At each front corner of a card cage, the ends of the card panels are exposed. A strip on the cage's side covers them.
- Datum: cage side face y = 0, outward positive; x forward; deck z = 0.
- The lid's underside is at z = 131.
- Panel ends to be covered: x = 205 to 207.5.
- Threads in the plastic side wall: M3, 8 mm deep, at x = 193, z = 25 and 105.
- A fan on the same side ends at x = 183.
- Under the lid, a nut's nearest corner stands at y = 4.2 near x = 208.
- No load beyond handling. Six a year, for left and right sides.

The fan behind and the panels in front set the width. The strip runs from x = 184 to 211, so it misses the fan by 1 mm and reaches 3.5 mm past the panels. From deck to lid there are 131 mm. A strip of that full height would have no play, and one cut 0.1 mm too long would hold the lid off the side wall. So the strip is 130 mm high, from z = 0.5 to 130.5, with 0.5 mm of play at each end.

Thickness is limited by the nut under the lid. I choose 3 mm, which leaves 1.2 mm beside the nut's corner and is stiff enough not to rattle on two screws.

A plain flat strip of 6061 is laser-cut with two 3.4 mm holes and corners rounded 2 mm. Tumbling takes off the sharp edges, since hands pass here whenever a card is pulled. Being flat, the same piece serves both sides.

The model, in CadQuery:

```python
"""Corner strip, drawn lying flat: x forward, y up from the deck (the brief's z), thickness along z."""

import cadquery as cq

CLEAR = {2.5: 2.9, 3: 3.4, 4: 4.5, 5: 5.5, 6: 6.6}
VME_H = 131
END_PLAY = 0.5  # over the deck and under the lid, so that the strip never carries the lid
SIDE_T = 3
CORNER_X, CORNER_SCREW_X = (184, 211), 193
CORNER_SCREWS = [(CORNER_SCREW_X, z) for z in (25, 105)]

strip = (
    cq.Workplane("XY")
    .center(sum(CORNER_X) / 2, VME_H / 2)
    .rect(CORNER_X[1] - CORNER_X[0], VME_H - 2 * END_PLAY)
    .extrude(SIDE_T)
    .edges("|Z")
    .fillet(2)
)
screw_holes = cq.Workplane("XY").pushPoints(CORNER_SCREWS).circle(CLEAR[3] / 2).extrude(SIDE_T)

result = strip.cut(screw_holes)
```
